The back of a robot's elbow housing is open for fitting a motor and its wires, and this part closes it against coolant at IP67, over a gasket 1 mm thick. Seen from behind, with heights from the elbow axis, the housing's edge is a rounded oval 94 mm wide from −33 to 103 mm, with a wall 4.5 mm thick and M4 threads 7.5 mm deep at (±29, 87), (±41, 35) and (±29, −17). The motor's end, 36 mm across and centred 75.5 mm up, stands 11 mm out of the opening, and the wires, which plug into its underside, need some 15 mm more depth than that below it to turn. It carries no load but knocks, and 3,000 are made yearly.

A thin domed shell with one open side leaves a simple die straight, so it is pressure die-cast in A380, with a 2.5 mm wall and drafted sides. Only the rim is milled, for the gasket; then it is drilled and painted.

The dome is 34 mm high with a broad rounded edge. Inside it is about 31 mm deep, which with the gasket is some 21 mm deeper than the motor's end reaches, and so enough for the wires below it; toward the top the rounded edge takes up part of that.

The screws' seats lie 5 mm above the rim, so an M4 × 12 reaches 6 mm into the housing and short screws do. The middle screws stand only 6 mm from the edge. A closed 8 mm well for the head would leave a 2 mm sliver there, so every well is open to the side. Under each seat a boss runs out to the rim and carries the clamping force straight down to the gasket.

The part in build123d (millimetres):

```python
"""Elbow cover, lying on its rim: z = 0 there, and y is the height from the elbow axis."""

import math
from bisect import bisect
from functools import cache
from itertools import accumulate
from typing import NamedTuple
from build123d import *

class Holes(NamedTuple):
    """Like holes that go down from a plane; a counterbore (diameter, height) stands above it, and a passage runs on behind a thread."""
    plane: Plane
    points: list
    d: float
    depth: float
    kind: str = "drilled"
    through: bool = True
    sink: tuple = ()
    passage: float = 0


PITCH = {3: 0.5, 4: 0.7, 5: 0.8, 6: 1, 8: 1.25, 10: 1, 14: 1}
CLEARANCE = {3: 3.4, 4: 4.5, 5: 5.5, 6: 6.6, 8: 9}
COUNTERBORE = {3: 6, 4: 8, 5: 9.5, 6: 11, 8: 15}


def facing(way, x=0, y=0, z=0):
    """The plane through a point that looks that way."""
    normal = Vector(*(float(way[0] + "1") * (way[1] == a) for a in "xyz"))
    return Plane((x, y, z), x_dir=(0, normal.X, 0) if normal.X else (1, 0, 0), z_dir=normal)


def grid(xs, ys):
    return [(x, y) for k, x in enumerate(xs) for y in ys[::-1 if k % 2 else 1]]


def flipped(points):
    return [(x, -y) for x, y in points]


def cleared(plane, points, m, depth, sink=0):
    return Holes(plane, points, CLEARANCE[m], depth, sink=(COUNTERBORE[m], sink) if sink else ())


ARM_LENGTH = 445
FOREARM_LENGTH = 440
STOCK = 2.5  # on the machined faces of gravity die castings
DIE_STOCK = 0.5  # on the rims of die-cast covers
DRAFT = math.tan(math.radians(1.5))
SHOULDER_RADIUS = 63
ELBOW_RADIUS = 57
HATCH = (76, 64, 12)
HATCH_SCREWS = grid((-29, 29), (-23, 23))
CHEEK = ((0, 0), SHOULDER_RADIUS, (0, ARM_LENGTH), ELBOW_RADIUS, 1950, -420)
CHEEK_RIM = 11
CHEEK_SCREW_INSET = 6.5
CHEEK_SCREWS = 12
ELBOW_BACK, ROLL_SEAT, ELBOW_WALL = -60, 85.5, 4.5
ELBOW_ROWS = [(ELBOW_BACK - STOCK, -33, 103, 47, 2.9), (-35, -38, 103, 48, 2.9), (0, -40, 103, 48.5, 2.9), (38, -33, 102, 48.5, 2.8), (66, -12, 92, 48.5, 2.2), (ROLL_SEAT + STOCK, -8.5, 88.5, 48.5, 2.05)]
BACK_SCREWS = [(x * side, z) for x, z in ((29, 87), (41, 35), (29, -17)) for side in (-1, 1)]
POD = ((243, 0), 46, (FOREARM_LENGTH, 0), 37, 600, 600)
POD_FRAME = 8
POD_SCREW_INSET = 4.5
POD_SCREWS_AT = (232, 296, 360, 424)
ARM_CROWN, POD_CROWN, HATCH_CROWN, BACK_CROWN = (22, 36, 2.5, 4, 5), (17, 24, 2, 3, 2.5), (10, 10, 2.5, 4, 5), (34, 30, 2.5, 4, 5)


def section(x, y0, y1, half, n):
    """The outline across X at x: y0 to y1, and half to each side of the parting z = 0, from which it leans by the draft. n: 2 an ellipse, 6 nearly square."""
    y, wide, lean, edges = (y0 + y1) / 2, (y1 - y0) / 2, DRAFT * half, []
    turns = [k * math.pi / 400 for k in range(401)]
    rise = [math.sin(t) ** (2 / n) if 0 < k < 400 else 0 for k, t in enumerate(turns)]
    for high in (half, -half):
        fine = [Vector(x, y + (wide - lean * r) * math.copysign(abs(math.cos(t)) ** (2 / n), math.cos(t)), high * r) for t, r in zip(turns, rise)]
        run = [0, *accumulate((b - a).length for a, b in zip(fine, fine[1:]))]
        spots = [(bisect(run, s := run[-1] * k / 12) - 1, s) for k in range(1, 12)]
        points = [fine[0], *(fine[i] + (fine[i + 1] - fine[i]) * ((s - run[i]) / (run[i + 1] - run[i])) for i, s in spots), fine[-1]]
        ways = [Vector(0, -lean, way * high).normalized() * (run[-1] / 12) for way in (1, -1)]
        edges.append(Edge.make_spline(points, ways, parameters=list(range(13)), scale=False))
    return Wire(edges)


def flank(a, ra, b, rb, radius, side):
    """The centre of the arc that touches two circles on their left (1) or right (-1); a negative radius is hollow."""
    a, b = Vector(a), Vector(b)
    run = (b - a).length
    u, p, q = (b - a) / run, abs(radius - ra), abs(radius - rb)
    along = (p * p - q * q + run * run) / (2 * run)
    return a + u * along + Vector(u.Y, -u.X) * side * math.copysign(math.sqrt(p * p - along * along), radius)


def lozenge(a, ra, b, rb, left, right, inset=0):
    """Two round ends and the two arcs that join them."""
    a, b = Vector(a), Vector(b)
    u, sides = (b - a).normalized(), []
    for radius, side in ((left, 1), (right, -1)):
        centre = flank(a, ra, b, rb, radius, side)
        first, last = (a - centre).normalized(), (b - centre).normalized()
        sides.append([centre + way * abs(radius - inset) for way in (first, (first + last).normalized(), last)])
    l, r = sides
    return Wire([Edge.make_three_point_arc(*arc) for arc in (r, (r[2], b + u * (rb - inset), l[2]), l[::-1], (l[0], a - u * (ra - inset), r[0]))])


def oblong(wide, high, radius, inset=0):
    with BuildSketch() as outline:
        RectangleRounded(wide - 2 * inset, high - 2 * inset, radius - inset)
    return outline.wire()


def spun(points, plane=Plane.XY):
    """A solid of revolution about the plane's normal, from (radius, height)."""
    points = [p for p, q in zip(points, points[1:] + points[:1]) if math.dist(p, q) > 1e-6]
    return plane * Solid.revolve(Face(Wire.make_polygon([(r, 0, z) for r, z in points])), 360, Axis.Z)


def rod(plane, radius, low, high, draft=0):
    return spun([(0, low), (radius, low), (radius - draft * abs(high - low), high), (0, high)], plane)


def drill_size(holes):
    """Diameter and full depth of the drilled hole under a thread or a reamed seat."""
    if holes.kind == "tapped":
        return round(holes.d - PITCH[holes.d] + 0.01, 1), holes.passage or holes.depth + 1.75 * PITCH[holes.d]
    return (round(0.97 * holes.d if holes.d < 13 else holes.d - 0.5, 1), holes.depth + 0.6) if holes.kind == "reamed" else (holes.d, holes.depth)


def drill(table):
    """Cuts a table of holes in the part that is being built."""
    bits = []
    for holes in table.values():
        r, (pilot, deep) = holes.d / 2, drill_size(holes)
        top = [(0, holes.sink[1] + 1), (holes.sink[0] / 2, holes.sink[1] + 1), (holes.sink[0] / 2, 0), (r, 0)] if holes.sink else [(0, 0.5), (r, 0.5)]
        tip = [(r, -holes.depth - 0.5), (0, -holes.depth - 0.5)] if holes.through else [(r, -holes.depth), (pilot / 2, -holes.depth), (pilot / 2, -deep), (0, -deep - 0.3 * pilot)]
        bit = spun(top + tip)
        bits += [holes.plane * Pos(x, y) * bit for x, y in holes.points]
    add(bits, mode=Mode.SUBTRACT)


def face_off(*planes):
    for plane in planes:
        split(bisect_by=plane, keep=Keep.BOTTOM)


@cache
def cheek_screws():
    rim = lozenge(*CHEEK, CHEEK_SCREW_INSET)
    return [(round(p.X, 1), round(p.Y, 1)) for p in (rim.position_at((k + 0.1) / CHEEK_SCREWS) for k in range(CHEEK_SCREWS))]


def back_outline(inset=0):
    """The elbow housing's back, seen from behind."""
    _, low, high, half, n = ELBOW_ROWS[0]
    return facing("-x").to_local_coords(Plane.XZ * section(0, low + inset, high - inset, half - inset, n))


@cache
def pod_screws():
    centre, radius = flank(*POD[:4], POD[4], 1), POD[4] - POD_SCREW_INSET
    top = [(x, round(centre.Y + math.sqrt(radius ** 2 - (x - centre.X) ** 2), 1)) for x in POD_SCREWS_AT[1:]]
    top.insert(0, (POD_SCREWS_AT[0], round(math.sqrt((POD[1] - POD_SCREW_INSET) ** 2 - (POD_SCREWS_AT[0] - POD[0][0]) ** 2), 1)))
    return [(POD[0][0] - POD[1] + POD_SCREW_INSET, 0), *top, *flipped(top[::-1])]


class Cover(NamedTuple):
    """outline(inset) gives its rim; land is the width of the face that it closes on."""
    outline: object
    screws: list
    land: float
    high: float
    edge: float
    wall: float
    screw: float
    seat: float
    notched: bool = False  # the screws' wells are open to the side


def covers():
    left = ((0, 0), SHOULDER_RADIUS, (0, -ARM_LENGTH), ELBOW_RADIUS, CHEEK[5], CHEEK[4])
    return {
        "right arm": Cover(lambda inset: lozenge(*CHEEK, inset), cheek_screws(), CHEEK_RIM, *ARM_CROWN),
        "left arm": Cover(lambda inset: lozenge(*left, inset), flipped(cheek_screws()), CHEEK_RIM, *ARM_CROWN),
        "forearm": Cover(lambda inset: lozenge(*POD, inset), pod_screws(), POD_FRAME - 1, *POD_CROWN),
        "turret": Cover(lambda inset: oblong(*HATCH, inset), HATCH_SCREWS, 9, *HATCH_CROWN),
        "elbow": Cover(back_outline, BACK_SCREWS, ELBOW_WALL, *BACK_CROWN, notched=True),
    }


def crown(cover, wall=0):
    rows = [(math.sin(t) * (cover.high - wall + DIE_STOCK), wall + (cover.edge - wall) * (1 - math.cos(t))) for t in map(math.radians, range(0, 86, 17))]
    return Solid.make_loft([Pos(Z=z - DIE_STOCK) * cover.outline(inset + 2 * DRAFT * z) for z, inset in rows])


def post(cover, screw, radius, low, high, draft, to_rim):
    """A round about a screw that widens upward, and may run on out through the rim."""
    if not to_rim:
        return rod(facing("+z", *screw), radius, low, high, -draft)
    out = (cover.outline(0).closest_points(Vector(screw))[0] - Vector(screw)).normalized()
    with BuildPart() as part:
        for z in (low, high):
            with BuildSketch(Plane(Vector(*screw, z) + 6 * out, out, (0, 0, 1))):
                SlotCenterToCenter(12, 2 * (radius + draft * (z - low)))
        loft(ruled=True)
    return part.part


def cover_outside(cover):
    """Its crown, with a well for each screw's head."""
    wells = [post(cover, screw, COUNTERBORE[cover.screw] / 2, cover.seat, cover.high + 1, DRAFT, cover.notched) for screw in cover.screws]
    with BuildPart() as solid:
        add(crown(cover))
        add(wells, mode=Mode.SUBTRACT)
    return solid.part


def cover_room(cover):
    """The hollow of a cover, less a boss under each screw."""
    bosses = [post(cover, screw, COUNTERBORE[cover.screw] / 2 + 1.5, -2, cover.high, 2 * DRAFT, True) for screw in cover.screws]
    with BuildPart() as room:
        add(crown(cover, cover.wall))
        add(bosses, mode=Mode.SUBTRACT)
    return room.solids().sort_by(SortBy.VOLUME)[-1]


def cover_holes(cover):
    return {"screws": cleared(facing("-z"), flipped(cover.screws), cover.screw, cover.seat)}


name = "elbow"

cover = covers()[name]
with BuildPart() as shell:
    add(cover_outside(cover))
    add(cover_room(cover), mode=Mode.SUBTRACT)
    face_off(facing("-z"))
    drill(cover_holes(cover))

result = shell.part
```
